- The block at the heart of a robot's ankle, where the pitch and roll axes cross.
- All sizes are from that crossing.
- Roll axis, fore and aft: one hardened pin, 9.97 across and 60 long, fixed in this block. The foot's bush flanges face it at 20.05 on each side.
- Pitch axis, across: two hardened pins, 9.97 × 24, fixed in the block, their inner ends 6 from the centre. The shin's bush flanges face it at 21.05 on each side.
- The foot's floor is 37 below.
- Movement: ±30° pitch, ±25° roll.
- Load: about 4.5 kN through the centre, reversing at each step.
- Yearly need: 100.

Both axes must cross at one point, so their pins have to share the middle. The long roll pin runs right through, and the two pitch pins stop 1 mm short of it.

The pins must never work loose. Their bores are reamed to 9.94, a press of 0.03 on the ground pins. I choose 42CrMo4, because round a 9.94 bore in an 18 mm arm only 4 mm of wall is left to hold that press under a reversing load. It is blackened against rust.

The shape is a plain plus sign, 42 by 40 and 18 thick, milled from bar. Its end faces run against the bush flanges with 0.05 of play on each side, which keeps the foot from shifting. The inner corners have R4.2 for the cutter and for strength.

Each pitch pin sits 15 mm deep. Half the load on it is 2,250 / (15 × 10) = 15 MPa on average. The shin's bush loads it 12.5 mm beyond the middle of its seat, which raises that to about 90 MPa at the mouth, still little for this steel.

CAD program (build123d, mm):

```python
"""Ankle cross."""

import math
from build123d import *

GAP = 1  # between a link and the next
RUNNING = 0.03
PIVOT_PRESS = 0.03
LEAD_IN = 0.5
PX = (1, 0, 0)
NX = (-1, 0, 0)
PY = (0, 1, 0)
PZ = (0, 0, 1)
CUT = Mode.SUBTRACT
ANKLE_FORK = (22, 30)
ANKLE_PIN = 10
CLEVIS_GAP = 21
HOLES = []  # a record of every hole in this block: (mouth, way in, diameter, depth, kind)


def contour(corners):
    """A closed wire through corners (u, v) or (u, v, radius)."""
    points, turns = [Vector(c[0], c[1]) for c in corners], []
    for k, (corner, p) in enumerate(zip(corners, points)):
        a, b = (points[k - 1] - p).normalized(), (points[(k + 1) % len(points)] - p).normalized()
        r, half = corner[2] if len(corner) > 2 else 0, math.acos(a.dot(b)) / 2
        turns.append((p + a * (r / math.tan(half)), p + (a + b).normalized() * (r / math.sin(half) - r), p + b * (r / math.tan(half))) if r else (p,))
    return joined(turns)


def joined(turns):
    edges = []
    for turn, following in zip(turns, turns[1:] + turns[:1]):
        if len(turn) == 3:
            edges.append(Edge.make_three_point_arc(*turn))
        if (following[0] - turn[-1]).length > 1e-6:
            edges.append(Edge.make_line(turn[-1], following[0]))
    return Wire(edges)


def outline(*corners):
    return Face(contour(corners))


def both_sides(*corners):
    """The corners of one half, and their mirror image in u."""
    return [*corners, *[(-c[0], *c[1:]) for c in corners[::-1] if c[0]]]


def pad(axis, sketches, a, b, mode=Mode.ADD):
    """Extrudes sketches from a to b along an axis. They lie in (y, z) for x, (x, z) for y and (x, y) for z."""
    plane, way = {"x": (Plane.YZ.offset(a), PX), "y": (Plane.XZ.offset(-a), PY), "z": (Plane.XY.offset(a), PZ)}[axis]
    faces = [plane * s for s in (sketches if isinstance(sketches, list) else [sketches])]
    extrude(Sketch(faces), amount=b - a, dir=way, mode=mode)


def drill(mouths, way, d, depth, kind="drill"):
    """Holes from the mouths along way. kind: drill, through, flat (a counterbore), tap, tap through; ream, ream blind and bore have a lead-in."""
    way = Vector(way)
    mouth = [(d / 2 + LEAD_IN, 0), (d / 2, LEAD_IN)] if kind.startswith(("ream", "bore")) else [(d / 2, 0)]
    hole = Solid.revolve(Plane.XZ * outline((0, 0), *mouth, (d / 2, depth), (0, depth)), 360, Axis.Z)
    HOLES.extend((Vector(p), way, d, depth, kind) for p in mouths)
    add([hole.moved(Plane(p, z_dir=way).location) for p in mouths], mode=CUT)


x, y = ANKLE_FORK[0] - GAP, CLEVIS_GAP - GAP
with BuildPart() as cross:
    pad("z", outline(*both_sides((9, -y, 2), (9, -9, 4.2), (x, -9, 2), (x, 9, 2), (9, 9, 4.2), (9, y, 2))), -9, 9)
    drill([(0, -y, 0)], PY, ANKLE_PIN - RUNNING - PIVOT_PRESS, 2 * y, "ream")
    drill([(x, 0, 0)], NX, ANKLE_PIN - RUNNING - PIVOT_PRESS, 2 * x, "ream")

result = cross.part
```
